This is one side of a model aircraft retract, holding hinge, stop and air cylinder, and screwed to a wing rail; 1,200 a year, used outdoors. Its inner face is 6.7 mm from the unit's midplane, the rail's edge 10.5 mm, and three M3 screws at 13 mm pitch 15.5 mm. From the middle screw (y, toward the cylinder) and the outer mounting face (depth), it meets: a 3.02 mm hinge pin end that must not turn, y -2, depth 8.2, 143 N; a 3.47 mm stop spigot with an M2 truss head screw, y -13.3, depth 6.5, 160 N; a 2.94 mm runner sliding at depth 14.5 from y 6.8 to -10.8, stopped at both ends, 142 N; and M2 countersunk screws at y -15.5, depth 20, and y 55, depth 14.5 (cylinder, 25 N). The folded 4 mm leg lies at depth 2.7 above the cylinder. Depth is limited to 25 mm.

The piece needs a wall and a flange at right angles, and there is no money for a die. I saw it from 6061-T6 angle, 1.6 mm thick, mill it and anodise it black.

Pivot hole, stop hole and slot set how the leg locks, so they are cut together. The pivot hole is 3.0 mm, a 0.02 mm press on the pin. With its 0.3 mm chamfer it keeps 1.3 mm of wall, and 143 N gives 37 MPa. The stop hole is 3.5 mm. The slot is 3 mm wide and 20.54 mm long: the 17.6 mm travel plus one runner, so its ends are the stops.

The flange is 36 x 13.6 mm with 3.2 mm holes. Beyond it only a low arm runs back to the cylinder screw, tapering from 12.2 to 6.6 mm deep. That leaves the space above free for the folded leg. Countersinks keep those two screw heads flush beside the rail.

CAD program (CadQuery, mm):

```python
"""Left frame."""

import cadquery as cq

LEAD_IN = 0.3
M2_CLEAR = 2.2
COUNTERSINK_D = 4.4
FRAME_GAP = 13.4
FRAME_H = 22.5
WALL = 1.6
FLANGE_L, FLANGE_W, FLANGE_R = 36, 13.6, 3
MOUNT_D, MOUNT_PITCH, MOUNT_ROWS, MOUNT_COUNT = 3.2, 13, 31, 3  # clearance for M3 screws
ARM_ROOT_Z = 12.2
ARM_TIP_H, ARM_TIP_R = 6.6, 2.5
ARM_OVERHANG = 2.5
ARM_ROOT_R = 2
ARM_TAPER_Y = 25  # where the taper meets the lower edge
SLOT_W = 3  # guide slot of the cross pin
CYLINDER_Z = 8
CAP_SCREW_Y = 55
PIVOT_Y = -2
CAM_OFFSET = 6.3  # rod line to pivot
STROKE = 17.6  # 14.6 to swing and 1.5 on each locking flat
PIVOT_Z = CYLINDER_Z + CAM_OFFSET
SPACER_D = 5
STOP_REACH, STOP_RISE = 11.3, 1.7  # from the pivot
STOP_HOLE_D = 3.5
STOP_Y, STOP_Z = PIVOT_Y - STOP_REACH, PIVOT_Z + STOP_RISE
TIE_Y, TIE_Z = SPACER_D / 2 - FLANGE_L / 2, SPACER_D / 2
PIVOT_HOLE_D = 3
RUNNER_D = SLOT_W - 0.06
SCREW_PLACES = [(y, FRAME_H - z) for y, z in ((TIE_Y, TIE_Z), (CAP_SCREW_Y, CYLINDER_Z))]
STOP_PLACE = (STOP_Y, FRAME_H - STOP_Z)
PIVOT_PLACE = (PIVOT_Y, FRAME_H - PIVOT_Z)
SLOT_PLACE = (PIVOT_Y, FRAME_H - CYLINDER_Z)
SLOT_L = STROKE + RUNNER_D
MOUNT_OFFSET = (MOUNT_ROWS - FRAME_GAP) / 2


def side_wall():
    """Side wall and arm of the left frame: x along it, y down from the flange face."""
    root = (FLANGE_L / 2, FRAME_H - ARM_ROOT_Z)
    tip_top, tip_bottom = [(CAP_SCREW_Y + ARM_OVERHANG, FRAME_H - CYLINDER_Z + way * ARM_TIP_H / 2) for way in (-1, 1)]
    return (
        cq.Workplane("XY")
        .polyline([(-FLANGE_L / 2, 0), (FLANGE_L / 2, 0), root, tip_top, tip_bottom, (ARM_TAPER_Y, FRAME_H), (-FLANGE_L / 2, FRAME_H)])
        .close()
        .extrude(WALL)
        .edges(cq.selectors.NearestToPointSelector((*root, WALL / 2)))
        .fillet(ARM_ROOT_R)
        .edges("|Z and >X")
        .fillet(ARM_TIP_R)
    )


flange = (
    cq.Workplane("XY")
    .box(FLANGE_L, WALL, FLANGE_W, centered=(True, False, False))
    .edges("|Y and >Z")
    .fillet(FLANGE_R)
    .copyWorkplane(cq.Workplane("XZ", origin=(0, 0, MOUNT_OFFSET)))
    .rarray(MOUNT_PITCH, 1, MOUNT_COUNT, 1)
    .hole(MOUNT_D)
)

frame = (
    side_wall()
    .union(flange)
    .copyWorkplane(cq.Workplane("XY", origin=(0, 0, WALL)))
    .pushPoints([PIVOT_PLACE])
    .hole(PIVOT_HOLE_D, WALL)
    .pushPoints([STOP_PLACE])
    .hole(STOP_HOLE_D, WALL)
    .pushPoints(SCREW_PLACES)
    .cskHole(M2_CLEAR, COUNTERSINK_D, 90, WALL)
)
frame = (
    frame.faces("<Z")
    .edges("%CIRCLE")
    .filter(lambda e: any(abs(2 * e.radius() - d) < 1e-6 for d in (PIVOT_HOLE_D, STOP_HOLE_D)))
    .chamfer(LEAD_IN)
)

# guide slot
slot = cq.Workplane("XY").pushPoints([SLOT_PLACE]).slot2D(SLOT_L, SLOT_W).extrude(WALL)

result = frame.cut(slot)
```
